On an air-driven training glove, a piece of cloth covers the back of a digit near its first joint. A bellows lies above it, held by rigid feet.

Measured from the piece's rear edge:
- It butts against other cloth at 0 and at 40 mm; that at 40 mm is 23 mm wide.
- Feet 18 mm wide are bonded on top. They cover 0 to 3.5, 16.5 to 23.5 and 36.5 to 40 mm. Cloth under them can't stretch.
- At rest the cloth bends 10 degrees between one foot and the next.
- A pocket for the finger, 23 mm wide outside, is sewn underneath, 5 mm inside both edges.
- On a long finger, a fist stretches the free cloth by about 42%. That may cost the bellows no more than 9 N.

The glove rests on skin. 60,000 pieces are needed a year.

Stretch decides this piece. I take jersey-faced neoprene of a super-stretch grade, 0.4 MPa, 2 mm thick and 23 mm wide, flush with the pocket. At 42% it pulls with 0.4 x 46 x 0.42 = 7.7 N, inside the 9 N allowed. Cloth 2.5 mm thick would take 9.7 N.

The strip is a plain rectangle, 40 mm long, so both butt seams fall under a foot, where the cloth doesn't move and the bond covers all but the ends of the stitching. The feet leave two free lengths of 13 mm; each takes its 10 degrees on a radius of 74.5 mm, and the cloth stays flat under the feet. At 23 mm it also stands 2.5 mm out beyond the feet on each side, which leaves an edge to bind. A steel-rule die cuts it flat, and it takes its slight curve in sewing.

The model, in CadQuery:

```python
"""Base strip."""

import math
import cadquery as cq

PITCH, EASY = 20, 10
ANCHOR_L = 7
CLOTH_T = 2
FINGER_W = 23
HALF_FOOT, SPAN = ANCHOR_L / 2, PITCH - ANCHOR_L  # the cloth lies flat under each anchor and bends between them


def bend_radius(angle):
    return SPAN / math.radians(angle)


def spot(centre, radius, angle, run=0):
    """The point (x, z) at an angle round a bend, and a run further along the cloth."""
    a = math.radians(angle)
    return (centre[0] + radius * math.sin(a) + run * math.cos(a),
            centre[1] + radius * math.cos(a) - run * math.sin(a))


TOP_R = bend_radius(EASY)
UNDER_R = TOP_R - CLOTH_T
BEND_1 = (HALF_FOOT, -TOP_R)
BEND_2 = spot(BEND_1, 0, EASY, ANCHOR_L)

# The strip as it lies in the glove, its top face on z = 0
result = (
    cq.Workplane("XZ")
    .moveTo(0, 0)
    .lineTo(HALF_FOOT, 0)
    .threePointArc(spot(BEND_1, TOP_R, EASY / 2), spot(BEND_1, TOP_R, EASY))
    .lineTo(*spot(BEND_2, TOP_R, EASY))
    .threePointArc(spot(BEND_2, TOP_R, 1.5 * EASY), spot(BEND_2, TOP_R, 2 * EASY))
    .lineTo(*spot(BEND_2, TOP_R, 2 * EASY, HALF_FOOT))
    .lineTo(*spot(BEND_2, UNDER_R, 2 * EASY, HALF_FOOT))
    .lineTo(*spot(BEND_2, UNDER_R, 2 * EASY))
    .threePointArc(spot(BEND_2, UNDER_R, 1.5 * EASY), spot(BEND_2, UNDER_R, EASY))
    .lineTo(*spot(BEND_1, UNDER_R, EASY))
    .threePointArc(spot(BEND_1, UNDER_R, EASY / 2), spot(BEND_1, UNDER_R, 0))
    .lineTo(0, -CLOTH_T)
    .close()
    .extrude(FINGER_W / 2, both=True)
)
```
